The last gear of a small wheel drive turns the wheel's axle. It runs at 82 rpm with 0.2 N m, and sees 0.6 N m when the wheel jams.

It meshes with an acetal pinion of module 0.7, 12 teeth, 20°, profile shift +0.3, at a centre distance of 19.95 mm. The ratio is 3.75. Along the axle, from the floor of the gear case:

- The pinion's teeth run from 0.2 to 5.6 mm, where a larger gear begins and overlaps this one.
- The steel axle is plain, 5 mm across from −8.6 to 5.5 mm.
- The wheel bearing's face is at −8.5 mm. Its inner ring is 8.2 mm outside, and must be held against the gear.
- The case's floor has a hole of at least 11.2 mm.

Light grease, some dust, and quiet running wanted. We build 100,000 a year.

Nylon against the acetal pinion runs quietly and wears less than acetal on itself. Moulding gives teeth and hub in one shot.

The ratio asks for 45 teeth. A shift of −0.3 balances the pinion's +0.3 and keeps the centre distance. The teeth are 4.6 mm wide, from 0.4 to 5 mm, clear of both the floor and the gear above. In a jam the tooth force is 0.6 / 0.01575 = 38 N. Over 4.6 × 0.7 mm with a form factor of 0.36 that is 33 MPa, and a third of it in normal running.

A hub 8.2 mm across at its end reaches through the case to the bearing. It touches only the inner ring and sets the gear's place without a spacer. The bore grips the axle over 5.7 mm at 4.94 mm; the rest of the hub is relieved, so pressing on stays easy.

On a plain axle this grip alone slips in a jam. Damp nylon of 1000 MPa, with a factor of 2.1 for the hub's give, presses with 0.06 / 5 × 1000 / 2.1 = 5.7 MPa. At a friction of 0.2 that holds 0.2 × 5.7 × π × 5² / 2 × 5.7 = 255 N mm, or 0.26 N m of the 0.6, and less as the nylon creeps. So the axle's designer is asked for a straight knurl of 30 ridges, 5.2 mm over its crests, from −0.5 to 4.5 mm. It passes through the hub's relief, which is 5.6 mm at its narrowest, and presses its own grooves into the bore. The ridges stand 0.1 mm above the 5 mm axle, so their flanks bear on 30 × 0.1 × 5 = 15 mm². In a jam 0.6 / 0.00255 = 235 N presses there with 16 MPa, well under the 40 MPa or so at which damp nylon yields.

A recess in one face thins the web to 2.4 mm, close to the rim's 2.2 mm, so that the gear shrinks evenly and stays round.

The model, in CadQuery:

```python
"""Output gear."""

import math
import cadquery as cq

STEEP = 1.2  # degrees on short moulded walls
GRIP = 0.06
STAGES = [(0.5, 12, 48), (0.6, 12, 48), (0.7, 12, 45)]  # module, pinion, wheel: 60 to 1
SHIFT = 0.3
GEAR_LIFT = 0.4
CASE_IN = 124
WHEEL_BEARING_X = 110.5


def polar(r, angle):
    return r * math.cos(math.radians(angle)), r * math.sin(math.radians(angle))


def gear(module, teeth, shift, z0, z1):
    """Involute teeth of 20 degrees with the backlash of moulded gears; one tooth points along +x."""
    pressure, pitch = math.radians(20), module * teeth / 2
    base, tip, root = pitch * math.cos(pressure), pitch + module * (1 + shift), pitch - module * (1.25 - shift)

    def involute(a):
        return math.tan(a) - a

    def half(r):
        flank = involute(pressure) - involute(math.acos(min(base / r, 1)))
        return math.degrees((math.pi / 2 + 2 * shift * math.tan(pressure) - 0.09) / teeth + flank)

    def at(k, r, side):
        return polar(r, 360 * k / teeth + side * half(r))

    start = max(base, root)
    middle = (start + tip) / 2
    outline = cq.Workplane("XY", origin=(0, 0, z0)).moveTo(*at(-1, root, 1))
    for k in range(teeth):
        outline = (
            outline.lineTo(*at(k, root, -1))
            .lineTo(*at(k, start, -1))
            .threePointArc(at(k, middle, -1), at(k, tip, -1))
            .lineTo(*at(k, tip, 1))
            .threePointArc(at(k, middle, 1), at(k, start, 1))
            .lineTo(*at(k, root, 1))
        )
    return outline.close().extrude(z1 - z0)


def turned(profile):
    """The profile (r, z) revolved about the z axis."""
    return cq.Workplane("XZ").polyline(profile).close().revolve(360, (0, 0, 0), (0, 1, 0))


def drawn(length, draft):
    """How far a wall of this length leans over at the draft."""
    return length * math.tan(math.radians(draft))


hub = WHEEL_BEARING_X + 5 - CASE_IN
boss = turned([(0, hub), (4.1, hub), (4.1 + drawn(GEAR_LIFT - hub, STEEP), GEAR_LIFT), (0, GEAR_LIFT)])

lean = drawn(5 - 2.8, 2)
recess = turned([(9.5 / 2, 5), (25 / 2, 5), (25 / 2 - lean, 2.8), (9.5 / 2 + lean, 2.8)])

socket = turned([(0, hub), (5.9 / 2, hub), (5.9 / 2 - drawn(-1 - hub, STEEP), -1), (0, -1)])

# the axle's knurl presses its grooves into it
bore, lead = (5 - GRIP) / 2, 0.3
axle_hole = turned([(0, -1), (bore + lead, -1), (bore, -1 + lead), (bore, 5), (0, 5)])

wheel = (
    gear(STAGES[2][0], STAGES[2][2], -SHIFT, GEAR_LIFT, 5)
    .union(boss)
    .cut(recess)
    .cut(socket)
    .cut(axle_hole)
)

result = wheel
```
